A flight controller measures motion, so on our hexacopter it must float free of rotor vibration. This part carries it on four silicone dampers. Fifty are needed a year.

The datum is the middle of the tray. The dampers stand at x = ±28, y = ±34 and hold it 10 mm above the hub's upper plate. Each is 12 mm across and snaps into a round hole: its neck is 6 mm in diameter and takes material 1.5 mm thick. Above the tray its head is 7.6 mm wide.

The flight controller is 44 × 80 × 32 mm, with the long side along y, and weighs 73 g. It is centred and held by foam tape that can be peeled off. It all sits under a closed dome, out of the rain.

The damper's groove settles the thickness at 1.5 mm. At that thickness a printed plate would be soft under the controller, so I use 7075 sheet, laser-cut, deburred and anodised. It is flat, so nothing needs bending or machining.

The outline is 70 × 84 mm with 7 mm corners. That leaves 4 mm of metal outside each 6 mm hole on the long sides and 5 mm at the ends. The damper heads stay 2.2 mm clear of the controller's case.

A 24 × 50 mm window in the middle takes out about 5 g. Round it, some 2,300 mm² remain under the case for foam tape, plenty for 73 g. The tray weighs about 19 g. Deburring matters here, because a sharp edge would cut the silicone necks.

The model, in FreeCAD:

```python
"""Controller tray."""

import FreeCAD as App
import Part
from FreeCAD import Vector

PLATE_T = 1.5
DAMPERS = [(x, y) for x in (-28, 28) for y in (-34, 34)]
DAMPER_NECK = 6
FC_TRAY = (70, 84)


def rounded_plate(w, h, r):
    """A plate centred on the z axis, with its upright edges rounded."""
    box = Part.makeBox(w, h, PLATE_T, Vector(-w / 2, -h / 2, 0))
    upright = [e for e in box.Edges if e.BoundBox.ZLength > PLATE_T / 2]
    return box.makeFillet(r, upright)


def boss(places, d, z0, z1):
    """A cylinder from z0 to z1 along the z of each place."""
    return [Part.makeCylinder(d / 2, z1 - z0, Vector(x, y, z0)) for x, y in places]


tray = rounded_plate(*FC_TRAY, 7)
tray = tray.cut(rounded_plate(24, 50, 6))
tray = tray.cut(boss(DAMPERS, DAMPER_NECK, 0, PLATE_T))

result = tray.removeSplitter()
Part.show(result)
```
